Housing of a robot arm's wrist joint. Datum: the joint's plane; z runs along the joint's axis.

- The output turns in the barrel's mouth: a collar 68.8 mm across reaches in to z = 2, and the link on it ends at z = 0. The barrel stays 0.6 mm behind that link.
- Reducer 70 mm across from z = 8.5, then its front plate to 26.5 mm; six M3 × 25 screws on a 63 mm circle clamp both.
- Motor stator 54 mm across, z = 31 to 43, windings 3 mm longer at each end; bonded in.
- Rear bearing 26 × 5 mm from z = 46, free to slide, with 1 mm for a spring behind.
- Circuit board 66 mm across at z = 71, on three M2.5 spacers 18 mm long, 29.5 mm off the axis. A brake solenoid sits beneath it on two M2 screws.
- Next link: a 66 mm spigot, 8.5 mm long, entering sideways. Its axis crosses at z = 47.7 and its shoulder stops 47 mm out. Six M3 screws and a 3 mm dowel, all radial.
- Cables pass from that link to the board, and the motor's three leads from its windings.
- A lid closes the end over the board. It meets the housing on a plane at 23° that crosses the axis at z = 70.5, over a 3 mm foam gasket squeezed to 2 mm; its screws go into spacers on the board.
- 15 N m carried, 28 N m peak; dust and splashes; 120 a year.

A barrel for the drive and a side stub for the next link make a T, with a cable room between them. Sand casting in aluminium A356 suits 120 a year: a pattern is cheap, and a core forms the room that wraps round the motor seat.

The barrel is 76 mm across, which leaves 3 mm of wall round the reducer, but only 2.2 mm where the cable room lies behind it. The lathe bores the register, stator seat and bearing seat in line. A 6 mm web holds the bearing in front and the brake and board behind.

The stub's socket is 9 mm deep for an 8.5 mm spigot, so the link seats on its shoulder. Countersunk radial holes pass its screws.

The open end is milled at 23°. It rises over the stub, leaving the socket whole, and falls to z = 54 opposite, so the board at 71 mm is easy to reach.

Some inside corners stay sharp, a weakness I accept. The outside is painted.

The part in FreeCAD (millimetres):

```python
"""Small housing."""

import math
import FreeCAD as App
import Part
from FreeCAD import Vector

SEAT = 0.01
LEAD_IN = 0.5
PITCH = {2: 0.4, 2.5: 0.45, 3: 0.5}
TAP_DRILL = {2: 1.6, 2.5: 2.05, 3: 2.5}
CLEAR = {2: 2.4, 2.5: 2.9, 3: 3.4}
GAP = 0.6

r, stub_r, axis, stub, seam, slant, top, blend = 38, 36.5, 47.7, 47, 70.5, 23, 104, 3
spigot_r, spigot = 33, 8.5
ring_m, ring_n, dowel = 3, 6, (3, 8)
gear_r, gear_z, gear_bolt_r, gear_l = 35, 8.5, 31.5, 25
plate_end, bearing = 26.5, (17, 26, 5)
stator_r, stack, turns = 27, (31, 43), 3
web, room_r, waist_r, pocket_x = (47, 53), 34.5, 31.5, 21
star_r = 16
small_m, spacer_r, spacer_angles = 2.5, 29.5, (60, 180, 300)
solenoid, solenoid_m, solenoid_ear, lead_r, lead_d = (9, 13, 8), 2, 7.5, 21.5, 6
socket = spigot + 0.5
LEAD_ANGLE = 25
UP, DOWN = Vector(0, 0, 1), Vector(0, 0, -1)


def polar(r, angle):
    return r * math.cos(math.radians(angle)), r * math.sin(math.radians(angle))


def ring(r, n):
    """n points on a circle, half a step off the x axis."""
    return [polar(r, 180 / n + 360 * k / n) for k in range(n)]


def chamfered(points):
    """Corners (a, b) or (a, b, chamfer) of a closed outline, as plain points."""
    out = []
    for before, here, after in zip([points[-1], *points], points, [*points[1:], points[0]]):
        if len(here) == 2:
            out.append(tuple(here))
            continue
        for other in (before, after):
            share = here[2] / math.dist(here[:2], other[:2])
            out.append((here[0] + (other[0] - here[0]) * share, here[1] + (other[1] - here[1]) * share))
    return out


def turn(profile):
    """Revolves a profile of (radius, z) about the z axis."""
    points = [Vector(a, 0, b) for a, b in chamfered(profile)]
    face = Part.Face(Part.makePolygon(points + points[:1]))
    solid = face.revolve(Vector(0, 0, 0), UP, 360)
    if solid.Volume < 0:
        solid.reverse()
    return solid


def drill_shape(at, along, d, depth, tap=0, tap_depth=0, sink=0):
    r, cone = d / 2, 0.3 * d
    mouth = sink / 2 + 0.2 if sink else max(tap, d) / 2
    steps = [(r, sink / 2 - r)] if sink else [(mouth, tap_depth), (r, tap_depth)] if tap else []
    shape = turn([(0, -0.2), (mouth, -0.2), *steps, (r, depth), (0, depth + cone)])
    shape.Placement = App.Placement(at, App.Rotation(UP, along) * App.Rotation(UP, 37))
    return shape


def plain(at, along, d, through, sink=0):
    return drill_shape(at, along, d, through + 0.5, sink=sink)


def tapped(at, along, m, deep):
    return drill_shape(at, along, TAP_DRILL[m], deep + 2.5 * PITCH[m], m, deep)


def housing_bores():
    """From the output side: gear register, stator seat, room for the end turns, and the seat in which the rear bearing floats."""
    seat, (front, back) = (bearing[1] + 2 * SEAT) / 2, web
    return [(gear_r, GAP, LEAD_IN), (gear_r, plate_end), (stator_r, plate_end, LEAD_IN), (stator_r, stack[1]),
            (stator_r - 1.5, stack[1]),
            (stator_r - 1.5, front), (seat, front, 0.3), (seat, front + bearing[2]), (seat - 1.5, front + bearing[2]), (seat - 1.5, back)]


def housing_front_holes():
    deep = gear_l - (plate_end - gear_z) + 1.5 * PITCH[ring_m]
    return [tapped(Vector(x, y, plate_end), UP, ring_m, deep) for x, y in ring(gear_bolt_r, ring_n)]


def housing_back_holes():
    z, t = web[1], web[1] - web[0]
    spacer_points = [polar(spacer_r, angle) for angle in spacer_angles]
    solenoid_y = -(star_r + 2 + solenoid[1] / 2)
    solenoid_points = [(k * solenoid_ear, solenoid_y) for k in (-1, 1)]
    return ([tapped(Vector(x, y, z), DOWN, small_m, 2.5 * small_m) for x, y in spacer_points]
            + [tapped(Vector(x, y, z), DOWN, solenoid_m, 4.5 + 1.5 * PITCH[solenoid_m]) for x, y in solenoid_points]
            + [plain(Vector(*polar(lead_r, LEAD_ANGLE), z), DOWN, lead_d, t - 0.3)])


def housing_stub_holes():
    """Countersunk holes round the socket, and a radial dowel that lets a link go on in one position only."""
    x, wall = stub - spigot / 2, stub_r - spigot_r
    holes = [plain(Vector(x, -b, axis + a), Vector(0, b, -a), CLEAR[ring_m], wall + 0.2, 2.24 * ring_m + 0.2)
             for a, b in ring(stub_r, ring_n)]
    return holes + [drill_shape(Vector(x, 0, axis + stub_r), DOWN, dowel[0] - 0.02, wall + 1)]


def housing_skin():
    """Barrel and stub, blended into each other; the barrel's back end is still square."""
    barrel = Part.makeCylinder(r, top - GAP, Vector(0, 0, GAP))
    skin = barrel.fuse(Part.makeCylinder(stub_r, stub, Vector(0, 0, axis), Vector(1, 0, 0))).removeSplitter()
    return skin.makeFillet(blend, [e for e in skin.Edges if isinstance(e.Curve, Part.BSplineCurve)])


def stub_pocket():
    """The cored room in the stub. It lies round the motor's seat and opens to the board, and the cables take it."""
    back = web[1]
    pocket = Part.makeCylinder(spigot_r - 1.5, stub - pocket_x, Vector(pocket_x, 0, axis), Vector(1, 0, 0))
    pocket = pocket.makeFillet(3, [e for e in pocket.Edges if abs(e.CenterOfMass.x - pocket_x) < 0.01])
    tapped_to = stack[0] + turns + 2
    return pocket.cut(turn([(0, 0), (r - 0.8, 0), (r - 0.8, tapped_to), (waist_r, tapped_to + r - waist_r), (waist_r, back), (0, back)]))


def socket_cut():
    cut = turn([(0, 1), (spigot_r + LEAD_IN, 1), (spigot_r + LEAD_IN, 0), (spigot_r, -LEAD_IN), (spigot_r, -socket), (0, -socket)])
    cut.Placement = App.Placement(Vector(stub, 0, axis), App.Rotation(Vector(0, 1, 0), 90))
    return cut


def build_housing():
    above_seam = Part.makeBox(200, 200, 100, Vector(-100, -100, 0))
    above_seam.rotate(Vector(0, 0, 0), Vector(0, 1, 0), -slant)
    above_seam.translate(Vector(0, 0, seam))
    housing = housing_skin().cut(above_seam)
    housing = housing.cut(turn([(0, GAP - 1), (r - 1, GAP - 1), (r - 1, GAP), *housing_bores(), (room_r, web[1]), (room_r, top), (0, top)]))
    housing = housing.cut(stub_pocket()).removeSplitter()
    housing = housing.cut(socket_cut()).removeSplitter()
    housing = housing.cut(housing_front_holes() + housing_back_holes() + housing_stub_holes())
    return housing.removeSplitter()


result = build_housing()
Part.show(result)
```
